Behind the wing of a survey drone, a removable lid covers the electronics; design the rim that it closes on. The lid and the curved fuselage skin are both 1.2 mm thick and flush outside. With x aft from the nose and z up from the ground, the opening has side-view corners (654,223), (843,221), (880,295) and (635,295), rounded by 12 mm.

Closed-cell tape, 4 mm wide and 2 thick, has to be squeezed by 30% under the lid. The lid hooks its 12 mm wide tongue under the rim's front edge at the crest. At the rear, two M2.5 hand knobs pull it down at x 839, each 66° up from the side, into threaded inserts 3.5 mm in diameter and 4 long, whose tops lie 2 mm below the outer surface. A box 135 x 88 mm must still pass through. We build 100 aircraft a year.

The rim follows a surface curved both ways, with a step and two bosses, which suits sintered PA12: no tool, and no bending to fit. It is left bare for bonding.

A band 6.6 mm wide lies under the skin, 2.6 mm thick, with 0.12 mm left for adhesive. Inside the opening it steps down to a lip that reaches 5 mm in, enough for the 4 mm tape and narrow enough for the box to pass. The lip's seat lies 2.6 mm below the outer surface. Under a 1.2 mm lid that leaves 1.4 mm, which squeezes the 2 mm tape by 30%. The lip is 1.3 mm thick, so the tongue catches 3.9 mm down.

The knobs stand clear of the lip. Each therefore gets an 8 mm boss, tied back to the rim by a tab 7 mm wide. A 3.2 mm hole takes the insert, and the boss's top is level with it, 2 mm down. The insert is melted in: in a hole of its own 3.5 mm it would have nothing to bite into, and the knob could pull it out. So the hole is 0.3 mm smaller.

CAD program (build123d, mm):

```python
"""Rear hatch frame."""

import math
from bisect import bisect
from functools import cache
from build123d import *

SKIN = 1.2
BOND = 0.12  # bond line between a skin and what lies inside it
LINING = SKIN + BOND
PANEL_GAP = 0.4
HULL = [  # x, half width, top, bottom, fullness of the section
    (0, 0, 140, 140, 2.1), (8, 26, 164, 121, 2.1), (25, 44, 185, 108, 2.1), (60, 63, 208, 96, 2.2), (120, 79, 234, 85, 2.3),
    (200, 88, 254, 80, 2.4), (320, 93, 267, 77, 2.5), (450, 92, 271, 78, 2.6), (600, 86, 265, 89, 2.7), (750, 69, 257, 114, 2.7),
    (900, 51, 251, 146, 2.8), (1050, 35, 246, 175, 2.8), (1160, 28, 245, 190, 2.5), (1255, 23, 244, 198, 2.0)]
TAIL_X = HULL[-1][0]
REAR_HATCH = ((654, 223), (843, 221), (880, 295), (635, 295))
OPENING_ROUND, FRAME_LAP, FRAME_LIP = 12, 7, 5
SEAL_SEAT = 2.6
FRAME_BACK = 3.9
REAR_KNOB = (839, 66)
KNOB_THREAD = 2.5
INSERT_BITE = 0.3  # the insert is melted into a hole so much smaller than itself
KNOB_SEAT = 2
CUT, KEEP = Mode.SUBTRACT, Mode.INTERSECT


def blend(rows, at):
    """The row at a place between the given ones, on smooth curves that never overshoot them."""
    k = min(max(bisect([r[0] for r in rows], at) - 1, 0), len(rows) - 2)
    step = rows[k + 1][0] - rows[k][0]
    t = (at - rows[k][0]) / step

    def slope(j, i):
        near = [(rows[m + 1][i] - rows[m][i]) / (rows[m + 1][0] - rows[m][0]) for m in (j - 1, j) if 0 <= m < len(rows) - 1]
        return 2 * near[0] * near[-1] / (near[0] + near[-1]) if near[0] * near[-1] > 0 else 0

    return [(1 + 2 * t) * (1 - t) ** 2 * rows[k][i] + t * (1 - t) ** 2 * step * slope(k, i)
            + t * t * (3 - 2 * t) * rows[k + 1][i] + t * t * (t - 1) * step * slope(k + 1, i) for i in range(1, len(rows[0]))]


def curve(points, closed=False):
    return Edge.make_spline(points, periodic=closed, parameters=list(range(len(points) + closed)))


def brick(x=(-100, 1500), y=(-1300, 1300), z=(-500, 500)):
    """A box between two values on each axis."""
    return Solid.make_box(abs(x[1] - x[0]), abs(y[1] - y[0]), abs(z[1] - z[0]), Plane((min(x), min(y), min(z))))


def rod(d, start, end):
    way = Vector(end) - Vector(start)
    return Solid.make_cylinder(d / 2, way.length, Plane(start, z_dir=way))


def rod_z(d, z, x=0, y=0):
    return rod(d, (x, y, z[0]), (x, y, z[1]))


def other_side(place):
    """The left-hand place that matches a right-hand one."""
    plane, flip = Plane(place), lambda v: (v.X, -v.Y, v.Z)
    return Location(Plane(flip(plane.origin), flip(plane.x_dir), flip(plane.z_dir)))


def both(*places):
    """Right-hand places, then their left-hand twins."""
    return [*places, *map(other_side, places)]


HULL_CURVES = [(math.sqrt(x), *rest) for x, *rest in HULL]


def hull_point(x, angle, inset=0.0):
    """A point of the fuselage and its outward normal; the angle runs from the right side over the top."""
    def skin(x, a):
        half, top, bottom, n = blend(HULL_CURVES, math.sqrt(x))
        cos, sin = math.cos(math.radians(a)), math.sin(math.radians(a))
        r = (abs(cos) ** n + abs(sin) ** n) ** (-1 / n)
        return Vector(x, half * r * cos, (top + bottom) / 2 + (top - bottom) / 2 * r * sin)

    base = max(x - inset, 0.1)
    for _ in range(4 if inset else 1):
        point = skin(base, angle)
        normal = (skin(base, angle + 0.01) - point).cross(skin(base + 0.01, angle) - point).normalized()
        base = max(x + inset * normal.X, 0.1)
    point -= normal * inset
    return Vector(x, point.Y, point.Z), normal


def hull_ring(x, inset=0.0):
    return [hull_point(x, 10 * k - 90, inset)[0] for k in range(36)]


def on_hull(x, angle=90):
    """A place on the fuselage, with z along its normal and x aft."""
    point, normal = hull_point(x, angle)
    return Location(Plane(point, Vector(1, 0, 0) - normal * normal.X, normal))


def hull_stations(inset=0.0):
    return [max(inset, 0) + 0.4, *(x for x in (TAIL_X * (k / 30) ** 1.7 for k in range(1, 31)) if x > 2 * inset)]


@cache
def hull(inset=0.0):
    """The fuselage as a solid, so far inside its surface."""
    return Solid.make_loft([Wire([curve(hull_ring(x, inset), True)]) for x in hull_stations(inset)])


@cache
def opening(outline, grow=0.0):
    """An opening as seen from the side, through the whole width."""
    with BuildPart() as prism:
        with BuildSketch(Plane.XZ) as sketch:
            Polygon(*outline, align=None)
            fillet(sketch.vertices(), OPENING_ROUND)
            if grow:
                offset(amount=grow)
        extrude(amount=120, both=True)
    return prism.part


def knob_places(knob):
    return both(on_hull(*knob))


outline = REAR_HATCH
knob = REAR_KNOB

with BuildPart() as rebate:
    add(opening(outline, PANEL_GAP))
    add(hull(SEAL_SEAT), mode=CUT)
with BuildPart() as frame:
    add(hull(LINING))
    add(opening(outline, FRAME_LAP), mode=KEEP)
    add(opening(outline, -FRAME_LIP), mode=CUT)
    add(hull(FRAME_BACK), mode=CUT)
    add(rebate.part, mode=CUT)
    with Locations(*knob_places(knob)):
        add(rod_z(8, (-KNOB_SEAT - 5.5, -KNOB_SEAT)))
        add(brick((0, 20), (-3.5, 3.5), (-SEAL_SEAT - 3.3, -SEAL_SEAT - 0.5)))
        add(rod_z(KNOB_THREAD + 1 - INSERT_BITE, (-9, 0)), mode=CUT)

result = frame.part
```
